Two skids carry the cutting head of a slope mower. We need the small piece that joins a skid to the head's side plate at each of its two forward fixing points.

From the bolt's centre: an M10 bolt comes out through the side plate, with a 20 mm washer under its nut. The skid's curved inner face, radius 206 mm, is 38 mm away. The skid is 6 mm thick and 65 mm wide, and its middle lies 5 mm outside the side plate's face.

The head weighs 94 kg. On rough ground one fixing may have to take all of it, 920 N. On a 30 degree bank it also takes 460 N sideways at the skid's sole. Skids wear and are changed in the field, so the bolt must stay reachable. 1,200 a year, always in wet grass and grit.

The sideways load decides this one. It acts at the sole, 38 + 6 = 44 mm from the bolt, and bends the piece about its thin side with 460 N x 44 mm = 20 Nm. At the bolt hole a strip 25 mm wide and 6 mm thick keeps 14 mm of width, a section modulus of 84 mm³. The stress is 241 MPa if a single fixing takes all the sideways load. S235 would yield, so it is S355. A stone under the skid's outer edge gives the 920 N a lever of 34 mm, and then at least two fixings must share it.

It is a flat laser-cut strip, 52 mm long, with an 11 mm hole. The 25 mm width carries the 20 mm washer. The free end goes 14 mm past the bolt and has 3 mm corner radii.

The other end is cut square and welded to the skid. On a 206 mm radius the gap in its middle is only 0.4 mm, which the weld fills, so a curved cut isn't needed.

The model, in OpenSCAD:

```openscad
// Skid tab.

$fn = 96;

CLEAR_10 = 11;
SKID_T = 6;
SKID_TAB_WIDTH = 25;
SKID_TAB_HOLES = [38, 51];

length = SKID_TAB_HOLES[0];
back = 14;
corner_r = 3;
eps = 0.01;

module outline() {
    hull() {
        for (side = [-1, 1])
            translate([-back + corner_r, side * (SKID_TAB_WIDTH / 2 - corner_r)])
                circle(r = corner_r);
        translate([0, -SKID_TAB_WIDTH / 2])
            square([length, SKID_TAB_WIDTH]);
    }
}

difference() {
    linear_extrude(SKID_T)
        outline();
    translate([0, 0, -eps])
        cylinder(d = CLEAR_10, h = SKID_T + 2 * eps);
}
```
